- Closes the opening over a packed landing airbag in the nose of an unmanned aircraft, and must fly off when the bag fills.
- Datum: centre of the opening, on the outer skin. The opening is 205.2 mm lengthwise and 227.2 mm across, with 62.6 mm corner radii.
- The skin is domed. From the centre it falls about 15 mm to the front edge and 18 mm at 100 mm to either side, and rises 6 mm to the rear edge. The lid continues this surface.
- Two M4 threaded seats, 5 mm ahead of the centre and 103 mm to each side, lie 4 mm below the skin and square to it. Their nylon button-head screws break at 100 N each.
- A foam gasket 3 mm high runs round the rim, 1.2 to 4.2 mm inside the lid's edge. Its free top lies 1.6 mm below the skin.
- The pack, 162 × 118 mm, begins 3 mm below the skin. The bag's relief valve opens at 0.3 bar, which on the pack's area pushes the lid with about 570 N.
- Rain, −20 to +40 °C; 40 a year.

The lid has to follow a double curve, seal against rain and let go at about 200 N. I print it in PA12 and paint it, since 40 a year don't pay for a tool with this curve.

The outline is 204 × 226 mm with 62 mm corners, which leaves a 0.6 mm seam all round. The wall is 2.5 mm. That squeezes the gasket from 3 to 2.1 mm, or 30 %, and leaves 0.5 mm over the pack.

Under each screw an 11 mm pad reaches down to the seat 4 mm below the skin. The screw therefore clamps on solid material and doesn't bend the rim. A shallow 8.4 mm recess, 0.9 mm deep, takes the head, and the hole is 4.5 mm.

There are no ribs or hooks. The two screws are all that holds the lid, so the bag's 570 N is nearly three times the 200 N that breaks them.

The part in CadQuery (millimetres):

```python
"""Nose lid, drawn in the aircraft's frame: X points forward, Y to the left, Z up. The centre of the opening, on the outer skin, lies at (682, 0, 399.7)."""

import math
import cadquery as cq

SHELL = 2.5
FUSELAGE = [(-900, 128, 220, 228, 206, 96, 8, 0.6),
            (-760, 172, 266, 300, 156, 104, 25, 0.5),
            (-570, 210, 325, 352, 104, 104, 40, 0.3),
            (-400, 216, 325, 382, 104, 104, 40, 0.1),
            (-240, 216, 325, 404, 104, 104, 40, 0),
            (0, 216, 325, 416, 104, 104, 40, 0),
            (300, 216, 325, 415, 104, 104, 40, 0.2),
            (470, 215, 325, 410, 104, 104, 40, 0.8),
            (600, 207, 325, 405, 109, 98, 45, 1),
            (700, 191, 319, 398, 126, 86, 50, 1),
            (800, 164, 307, 381, 154, 70, 50, 1),
            (880, 130, 294, 354, 184, 52, 44, 1),
            (935, 94, 281, 324, 209, 36, 30, 1),
            (965, 60, 270, 298, 227, 24, 18, 1),
            (984, 22, 259, 272, 243, 11, 8, 1)]
FORE_STATIONS = [430, 470, 510, 550, 600, 640, 680, 720, 760, 800, 830, 860, 885, 910, 930, 945, 958]
PANEL_X, PANEL_LONG, PANEL_WIDE, PANEL_R = 682, 204, 226, 62
PANEL_SCREWS = [(687, 103)]
SEAT = 4
COVER_PAD = 11


def slopes_of(rows):
    gaps = [b[0] - a[0] for a, b in zip(rows, rows[1:])]
    rates = [[(v - u) / h for u, v in zip(a[1:], b[1:])] for a, b, h in zip(rows, rows[1:], gaps)]
    inner = [[3 * (g + h) / ((2 * h + g) / p + (h + 2 * g) / q) if p * q > 0 else 0 for p, q in zip(a, b)] for a, b, g, h in zip(rates, rates[1:], gaps, gaps[1:])]
    return gaps, [rates[0], *inner, rates[-1]]


def table(rows, x):
    """The row at x, on curves that pass through the given rows and never overshoot them."""
    gaps, slopes = slopes_of(rows)
    k = max(i for i in range(len(gaps)) if rows[i][0] <= x)
    t, h = (x - rows[k][0]) / gaps[k], gaps[k]
    return [(1 + 2 * t) * (1 - t) ** 2 * a + t * (1 - t) ** 2 * h * p + t * t * (3 - 2 * t) * b + t * t * (t - 1) * h * q
            for a, b, p, q in zip(rows[k][1:], rows[k + 1][1:], slopes[k], slopes[k + 1])]


def steps(first, last, count):
    return [first + (last - first) * k / count for k in range(count + 1)]


def deck_z(x, y, depth=0.0):
    """The height of the deck, or of a surface that lies so deep under it: a gable with a rounded ridge that swells to a dome at the nose."""
    def height(x, y):
        half, chine, ridge, *_, dome = table(FUSELAGE[2:], x)
        u = abs(y) / half
        gable = 1 - (math.hypot(u, 0.15) - 0.15) / (math.hypot(1, 0.15) - 0.15)
        return chine + (ridge - chine) * ((1 - dome) * gable + dome * (1 - 0.8 * u ** 2 - 0.2 * u ** 4))
    return height(x, y) - depth * math.hypot(1, height(x + 0.5, y) - height(x - 0.5, y), height(x, y + 0.5) - height(x, y - 0.5))


def deck_curve(x, depth, reach=1.04):
    half = table(FUSELAGE[2:], x)[0] * reach
    return [cq.Vector(x, y, deck_z(x, y, depth)) for y in steps(-half, half, 24)]


def deck_section(x, top, bottom):
    """A closed wire: two splines across the deck, joined by lines at their ends."""
    upper, lower = deck_curve(x, top), deck_curve(x, bottom)[::-1]
    return cq.Wire.assembleEdges([
        cq.Edge.makeSpline(upper, parameters=list(range(len(upper)))),
        cq.Edge.makeLine(upper[-1], lower[0]),
        cq.Edge.makeSpline(lower, parameters=list(range(len(lower)))),
        cq.Edge.makeLine(lower[-1], upper[0]),
    ])


def nose_layer(top, bottom):
    """What lies between two depths under the deck's surface."""
    return cq.Workplane(obj=cq.Solid.makeLoft([deck_section(x, top, bottom) for x in FORE_STATIONS]))


def on_deck(x, y):
    """A place on the deck's surface, with z pointing out of it."""
    way = (deck_z(x - 0.5, y) - deck_z(x + 0.5, y), deck_z(x, y - 0.5) - deck_z(x, y + 0.5), 1)
    return cq.Plane(origin=(x, y, deck_z(x, y)), normal=way)


def rod(place, start, end, d):
    return cq.Workplane(place).workplane(offset=start).circle(d / 2).extrude(end - start)


PANEL_SEATS = [on_deck(x, side * y) for side in (1, -1) for x, y in PANEL_SCREWS]


def make_nose_lid():
    panel = (
        cq.Workplane("XY", origin=(PANEL_X, 0, 300))
        .rect(PANEL_LONG, PANEL_WIDE)
        .extrude(150)
        .edges("|Z")
        .fillet(PANEL_R)
    )
    lid = nose_layer(0, SHELL).intersect(panel)
    for seat in PANEL_SEATS:
        lid = lid.union(rod(seat, -SEAT, -0.9, COVER_PAD))
    for seat in PANEL_SEATS:
        lid = lid.cut(rod(seat, -0.9, 2, 8.4)).cut(rod(seat, -6, 0, 4.5))
    return lid


result = make_nose_lid()
```
